- One of two equal plates that carry the pivot of a log lifter's hook, one on each side of it.
- Datum: the pivot's centre, an M10 bolt. The axis of the conical steel socket below is 45 mm down. The socket's radius is 26.9 mm under the pivot and grows 0.035 mm per mm rearwards.
- Between the plates is an 11.5 mm spacer, from 49 mm ahead of the pivot to 27 mm behind. Both its ends must stay reachable for a welding torch.
- The plates are fixed to spacer and socket for good, with their holes in line.
- Loads on the pair: 3.4 kN from the hook, forwards and up; 400 N sideways at the hook's point, 251 mm from the pivot.
- Outdoors. 8,000 a year.

The straight pull is easy: 1.7 kN per plate on a 10 mm bolt through 5 mm is 34 MPa. The sideways load is what counts. 400 N x 251 mm twists the pair with 100 Nm, and the hook then levers on one plate's rim with an estimated 3 to 4 kN. So the plate is 5 mm S355, and this case is to be tested.

The base is 70 mm long and follows the socket's 2 degree slope. It reaches 46 mm ahead of the pivot, the way the hook pulls, and 24 mm behind. The spacer therefore shows 3 mm at each end for the weld bead. The base sits slightly low, so that its inner edge meets the round socket, and the bead goes on from outside.

The sides slope in to a rounded top, with at least 7 mm of metal round the 10.5 mm hole. The plate is laser-cut together with that hole, and a jig pin through it lines up the pair for welding.

The part in CadQuery (millimetres):

```python
"""Ear. Stands on the socket with its inner edge and is welded from outside."""

import math
import cadquery as cq

SOCKET_L = 285
NOSE_D = 36
MOUTH_D = 56
TAPER = math.degrees(math.atan((MOUTH_D - NOSE_D) / 2 / SOCKET_L))
BOLT_HOLE = 10.5
PIVOT_AT, PIVOT_H = 253, 45
HOOK_T = 10
EAR_T, EAR_L, EAR_H, EAR_FRONT = 5, 70, 39, 46  # EAR_FRONT counts from the pivot
EAR_SLOPES, EAR_R, SHOULDER_R = (55, 64), 16, 12
EAR_GAP = HOOK_T + 1.5  # set by the spacer; play for four coats of powder and the pull of the welds


def socket_r(at):
    return NOSE_D / 2 + at * math.tan(math.radians(TAPER))


def sag(at, gap):
    """How far the socket falls away under two plates that stand this gap apart."""
    return socket_r(at) - math.sqrt(socket_r(at) ** 2 - (gap / 2) ** 2)


def on_socket(behind):
    """The top of the socket so far behind the pivot, seen from the pivot."""
    return cq.Vector(behind, socket_r(PIVOT_AT + behind) - PIVOT_H, 0)


front = on_socket(-EAR_FRONT) - cq.Vector(0, sag(PIVOT_AT - EAR_FRONT + EAR_L, EAR_GAP), 0)
run_front, run_back = (EAR_H / math.tan(math.radians(slope)) for slope in EAR_SLOPES)

ear = (
    cq.Workplane("XY", origin=front.toTuple())
    .transformed(rotate=(0, 0, TAPER))
    .polyline([(0, 0), (EAR_L, 0), (EAR_L - run_back, EAR_H), (run_front, EAR_H)])
    .close()
    .extrude(EAR_T / 2, both=True)
)
# shoulder, then peak
ear = ear.edges("|Z").edges(">>Y[-2]").fillet(SHOULDER_R)
ear = ear.edges("|Z").edges(">Y").fillet(EAR_R)
ear = ear.faces(">Z").workplane(origin=(0, 0, 0)).hole(BOLT_HOLE)

result = ear
```
